- Lower part of a toy radar's turning dome. Datum: the dome's centre.
- Above: an ABS half ball, 20 mm outer radius, 2 mm wall, joined at the centre plane. It has eight half holes of 7 mm there. Alternate lands carry inner tongues (0.9 × 4 × 1.2 mm) and rebates for the same.
- Below: a fixed pod, 33.5 mm wide, with its roof at −14.4 mm.
- Thrust hub, to be held tight: 11.5 mm diameter at its lower end, narrowing upward by 0.6° a side, from −13.6 to −4 mm.
- Drive spindle: 5.2 mm round with two flats 4.6 mm apart at −5.8 mm, narrowing by 0.6° a side up to its end at +2.2 mm. A 2.2 mm screw with a 4.2 mm head enters it from above.
- A decorative pin, 6.2 mm at its foot, covers the screw and starts at +3.8 mm.
- Torque 7.2 mN m; 20 N from a hand on top; 4 N lifting.
- 30,000 a year.

A full ball would reach 20 mm down, through the pod's roof at 14.4 mm. I cut it flat at 10 mm, which leaves 4.4 mm of air. It is moulded in ABS, to weld to the half ball.

The seam repeats the upper half's pattern: eight half holes, with tongues facing rebates, and weld ridges beside the tongues.

Everything on the axis goes into one central tower, so hub, spindle and pin line up from a single moulding. From below, a socket 6 mm deep takes the hub with a 0.1 mm press. Above it a socket with two flats takes the spindle with 0.1 mm of play, and the flats carry the torque. A 1.6 mm floor separates this from the upper socket; the screw's head clamps that floor to the spindle.

The upper socket is 6.7 mm wide and 6 mm deep. Four ribs in it grip the pin, so its diameter needs no close tolerance.

The part in CadQuery (millimetres):

```python
"""Dome base. Built like a ball half, with its floor toward +z. Its tower takes the hub, the spindle's end, the screw and the dome pin."""

import math
import cadquery as cq

LEAD_IN = 0.4
PLAY = 0.2  # between mouldings that locate each other
SEAT_DRAFT = 0.6  # degrees a side, on the tower, its sockets and the pieces that they take; the ribs for the pin are straight
DIRECTOR_W, DIRECTOR_H = 0.6, 0.3  # energy director of an ultrasonic weld: a ridge that melts into the other piece
BALL_R, BALL_WALL = 20, 2
HOLE_D = 7
HOLE_CHAMFER = 0.3
RING_HOLES = 8
TONGUE_T, TONGUE_W, TONGUE_H = 0.9, 4, 1.2  # locates the halves for welding
SEAM_R, SEAM_ARC = 19.4, 20  # the energy director outside each tongue
SEAT = math.sqrt(BALL_R**2 - (HOLE_D / 2 + HOLE_CHAMFER) ** 2)  # from a ball's centre to a hole's outer edge
RIB_T = 1.2
GEAR_GAP = 0.4
POD_TOP = 37
BEARING_H = 9
BEARING_TOP = POD_TOP + BEARING_H
HUB_GAP = 0.8
HUB_D = 11.5
HUB_H = 3.6
HUB_WEB = 1.4
HUB_PRESS = 0.1
DRIVE_D, DRIVE_AF, DRIVE_L = 5.2, 4.6, 8  # the spindle's end, with two flats
SCREW_D = 2.2
DOME_FLOOR, DOME_EDGE_R = 10, 1.5
DOME_WALL, DOME_TOWER_D = 1.6, 9.4
PIN_D = 6.6
PIN_HEAD_H = 2.8
PIN_TOP = 25.5
PIN_SOCKET_D = 6.7
PIN_SOCKET_L = 6
PIN_RIBS = 4
PIN_RIB_W = 1.2
HUB_AT = POD_TOP + HUB_GAP
HUB_L = BEARING_TOP + HUB_WEB - HUB_AT
DOME_AT = HUB_AT + HUB_H + DOME_FLOOR
DRIVE_AT = BEARING_TOP - GEAR_GAP
SPINDLE_TOP = DRIVE_AT + DRIVE_L
PIN_FOOT = SPINDLE_TOP + DOME_WALL - DOME_AT  # the seat of the screw's head, from the dome's centre
PIN_FOOT_D = PIN_D - 2 * (PIN_TOP - PIN_HEAD_H - PIN_FOOT) * math.tan(math.radians(SEAT_DRAFT))


def turned(points, arc=360):
    """A round feature about the z axis, from the (radius, height) corners of its half section."""
    return cq.Workplane("XZ").polyline(points).close().revolve(arc, (0, 0, 0), (0, 1, 0))


def lead_in(d, z, way):
    """The chamfer at a bore's mouth; way is the direction in which the bore runs on."""
    return turned([(0, z), (d / 2 + LEAD_IN, z), (d / 2, z + way * LEAD_IN), (0, z + way * LEAD_IN)])


def crush_ribs(bore_d, grip_d, count, width, z, length):
    """The ribs that narrow a bore to grip_d, from the height z up."""
    plane = cq.Workplane("XY", origin=(0, 0, z))
    ribs = plane.polarArray(bore_d / 2, 0, 360, count).rect(bore_d - grip_d + width / 2, width).extrude(length)
    return ribs.cut(cq.Workplane("XY", origin=(0, 0, z)).circle(grip_d / 2).extrude(length))


def director(radius, z, middle, arc):
    """An energy director that stands down from the height z: arc degrees of a ring, about the direction middle."""
    ridge = turned([(radius - DIRECTOR_W / 2, z), (radius, z - DIRECTOR_H), (radius + DIRECTOR_W / 2, z)], arc)
    return ridge.rotate((0, 0, 0), (0, 0, 1), middle - arc / 2)


def drive_end(play=0):
    """The section of the spindle's end, and of its socket in the dome."""
    return cq.Sketch().circle((DRIVE_D + play) / 2).rect(2 * DRIVE_D, DRIVE_AF + play, mode="i")


def narrowed(d, length):
    """The radius of a round of diameter d after that length of draft."""
    return d / 2 - length * math.tan(math.radians(SEAT_DRAFT))


def ball_slice(radius, height):
    """The slice of a ball between its middle and that height."""
    angle = math.asin(height / radius)
    return (
        cq.Workplane("XZ")
        .lineTo(radius, 0)
        .threePointArc(
            (radius * math.cos(angle / 2), radius * math.sin(angle / 2)),
            (radius * math.cos(angle), height),
        )
        .lineTo(0, height)
        .close()
        .revolve(360, (0, 0, 0), (0, 1, 0))
    )


def hole_pin():
    """The room of one chamfered hole, on the z axis of a ball."""
    inner, outer = BALL_R - 2 * BALL_WALL, SEAT + HOLE_CHAMFER
    return turned([(0, inner), (HOLE_D / 2, inner), (HOLE_D / 2, SEAT - HOLE_CHAMFER), (HOLE_D / 2 + 2 * HOLE_CHAMFER, outer), (0, BALL_R + HOLE_CHAMFER)])


def seam_keys(first, play, z):
    """Four arcs of the shell's inner edge, on every second land between the holes of the seam."""
    inner = BALL_R - BALL_WALL
    height = TONGUE_H + 2 * play
    ring = cq.Workplane("XY", origin=(0, 0, z)).circle(inner + TONGUE_T + play).circle(inner - play).extrude(height)
    return (
        cq.Workplane("XY", origin=(0, 0, z))
        .polarArray(inner, first, 360, RING_HOLES // 2)
        .rect(2 * BALL_WALL, TONGUE_W + 2 * play)
        .extrude(height)
        .intersect(ring)
    )


def add_seam(shell):
    """Gives a half shell its eight half holes, four tongues and four rebates. Each tongue has an energy director beside it, so that all eight lands of a pair weld."""
    land, pin = 180 / RING_HOLES, hole_pin().rotate((0, 0, 0), (0, 1, 0), 90)
    tongues, rebates, ridge = seam_keys(land, 0, -TONGUE_H), seam_keys(-land, PLAY / 2, 0), director(SEAM_R, 0, land, SEAM_ARC)
    half = shell
    for k in range(RING_HOLES):
        half = half.cut(pin.rotate((0, 0, 0), (0, 0, 1), k * 360 / RING_HOLES))
    half = half.union(tongues).cut(rebates)
    for k in range(RING_HOLES // 2):
        half = half.union(ridge.rotate((0, 0, 0), (0, 0, 1), k * 720 / RING_HOLES))
    return half


inside, hub_end, tower_end = DOME_FLOOR - DOME_WALL, DOME_AT - HUB_AT - HUB_L, -PIN_FOOT - PIN_SOCKET_L
hub_seat = narrowed(HUB_D - HUB_PRESS, HUB_H)
ribs = crush_ribs(PIN_SOCKET_D, PIN_FOOT_D - PLAY / 2, PIN_RIBS, PIN_RIB_W, tower_end, PIN_SOCKET_L)
socket = (
    cq.Workplane(cq.Plane((0, 0, DOME_AT - DRIVE_AT), (1, 0, 0), (0, 0, -1)))
    .placeSketch(drive_end(PLAY / 2))
    .extrude(DRIVE_L, taper=SEAT_DRAFT)
)

shell = ball_slice(BALL_R, DOME_FLOOR).edges(">Z").fillet(DOME_EDGE_R)
shell = shell.cut(ball_slice(BALL_R - BALL_WALL, inside))
boss, step = hub_seat + DOME_WALL, hub_end - DOME_WALL  # the tower
shell = shell.union(turned([(0, inside), (boss, inside), (narrowed(2 * boss, inside - step), step), (DOME_TOWER_D / 2, step), (narrowed(DOME_TOWER_D, step - tower_end), tower_end), (0, tower_end)]))
shell = shell.cut(turned([(0, DOME_FLOOR), (hub_seat, DOME_FLOOR), (narrowed(2 * hub_seat, HUB_L - HUB_H), hub_end), (0, hub_end)]))
shell = shell.cut(lead_in(2 * hub_seat, DOME_FLOOR, -1))
shell = shell.cut(socket)
shell = shell.cut(lead_in(DRIVE_AF, hub_end, -1))
# room for the gate's mark on the spindle's end
shell = shell.cut(cq.Workplane("XY", origin=(0, 0, DOME_AT - SPINDLE_TOP)).box(DRIVE_AF, RIB_T, 2 * PLAY))
shell = shell.cut(cq.Workplane("XY").circle((SCREW_D + PLAY) / 2).extrude(DOME_FLOOR, both=True))
shell = shell.cut(turned([(0, tower_end), (PIN_SOCKET_D / 2, tower_end), (narrowed(PIN_SOCKET_D, PIN_SOCKET_L), -PIN_FOOT), (0, -PIN_FOOT)]))
shell = shell.union(ribs)
shell = shell.cut(lead_in(PIN_FOOT_D, tower_end, 1))

result = add_seam(shell)
```
